This arm links a door closer's spindle to the elbow of its folding linkage. Take the underside of the arm's hub, on the spindle's axis, as datum.

The spindle ends in a 9.9 mm square, 7 mm long, standing up from a flat round shoulder, 13.2 mm across, that carries the arm at the datum, with an M6 thread in its end for a screw with a 14 mm flat head. Fitters must be able to put the arm on in steps of 45°. A fixed cap, 33 mm across, lies 1 mm below the datum.

The elbow's pivot stud stands 290 mm from the spindle. Its 16.5 mm flange sits on top of the arm, 33 mm above the datum, with a 7 mm tail to be riveted underneath. The forearm pulls or pushes on the stud about 9 mm above that seat.

Worst bending: a door forced shut puts 580 N into the stud, 13° off the arm's length, and 37.5 N·m into the spindle. It is in full view indoors; 50,000 a year.

The load acts about 39 mm above the middle of the arm's root, so the root bends both upward and sideways. With a section 21 mm wide and 6 mm thick, 565 N × 39 mm gives about 180 MPa and the sideways moment nearly 90 MPa: 270 MPa together, against some 340 MPa yield for C45. That holds for a straight bar. The knee beside the hub has an inside radius of only 3 mm, which raises the 180 MPa to about 290 MPa there, and the total to some 370 MPa. So a thin skin inside the knee yields the first time a door is forced shut this hard. The section as a whole gives way only at about twice the load, so its size stands.

That calls for a forging, drop-forged in C45 with 7° of draft and rounded upper edges, then painted. The grain follows the crank, which rises 27 mm at 45° just outside the hub. The bar then runs level and narrows to 17.5 mm at the tip, since the moment falls toward the elbow.

The hub is 29 mm across and 8 mm high, 1 mm more than the square, so the screw clamps the arm down before it meets the spindle. Its hole is broached as two 10 mm squares turned 45° to each other. A 7.1 mm hole in the tip takes the stud's tail.

The part in CadQuery (millimetres):

```python
"""Main arm."""

from math import cos, radians, sin, tan
import cadquery as cq

SQUARE = 10
HUB_D = 29
HUB_H = 8
ARM_L = 290
ARM_T = 6
ARM_W = 21
ARM_TIP_W = 17.5
KNEE_X, CRANK_H, CRANK_ANGLE, KNEE_R, FORGE_DRAFT = 18.6, 27, 45, 9, 7
STUD_TAIL_D = 7
CRANK_X = KNEE_X + CRANK_H / tan(radians(CRANK_ANGLE))


def arm_underside():
    """From the hub up the crank to where the bar runs level."""
    c, s = cos(radians(CRANK_ANGLE)), sin(radians(CRANK_ANGLE))
    lower = KNEE_R * tan(radians(CRANK_ANGLE / 2))
    upper = (KNEE_R - ARM_T) * tan(radians(CRANK_ANGLE / 2))
    return (
        cq.Workplane("XZ")
        .moveTo(0, 0)
        .lineTo(KNEE_X - lower, 0)
        .tangentArcPoint((KNEE_X + lower * c, lower * s), relative=False)
        .lineTo(CRANK_X - upper * c, CRANK_H - upper * s)
        .tangentArcPoint((CRANK_X + upper, CRANK_H), relative=False)
        .lineTo(CRANK_X + KNEE_R, CRANK_H)
        .wire()
    )


def arm_section(width):
    bottom = width / 2
    top = bottom - ARM_T * tan(radians(FORGE_DRAFT))
    return (
        cq.Sketch()
        .polygon([(-bottom, 0), (bottom, 0), (top, ARM_T), (-top, ARM_T), (-bottom, 0)])
        .vertices(">Y")
        .fillet(1.5)
        .reset()
    )


def arm_forging():
    hub = (
        cq.Workplane("XY")
        .circle(HUB_D / 2)
        .extrude(HUB_H, taper=FORGE_DRAFT)
        .faces(">Z")
        .edges()
        .fillet(2)
    )
    crank = cq.Workplane("YZ").placeSketch(arm_section(ARM_W)).sweep(arm_underside())

    root_x = CRANK_X + KNEE_R
    root = arm_section(ARM_W)
    tip = arm_section(ARM_TIP_W).moved(cq.Location((0, 0, ARM_L - root_x)))
    bar = cq.Workplane("YZ", origin=(root_x, 0, CRANK_H)).placeSketch(root, tip).loft()

    half_tip = (
        arm_section(ARM_TIP_W)
        .push([(-ARM_TIP_W / 2, ARM_T / 2)])
        .rect(ARM_TIP_W, ARM_T, mode="i")
        .reset()
    )
    end = (
        cq.Workplane("YZ", origin=(ARM_L, 0, CRANK_H))
        .placeSketch(half_tip)
        .revolve(180, (0, 0), (0, 1))
    )
    return hub.union(crank).union(bar).union(end)


def star():
    """Takes the 10 mm spindle square at every 45 degrees."""
    return cq.Sketch().rect(SQUARE, SQUARE).rect(SQUARE, SQUARE, angle=45).clean()


spindle_hole = cq.Workplane("XY").placeSketch(star()).extrude(HUB_H)
stud_hole = (
    cq.Workplane("XY", origin=(ARM_L, 0, CRANK_H - 1))
    .circle(STUD_TAIL_D / 2 + 0.05)
    .extrude(ARM_T + 2)
)

result = arm_forging().cut(spindle_hole).cut(stud_hole)
```
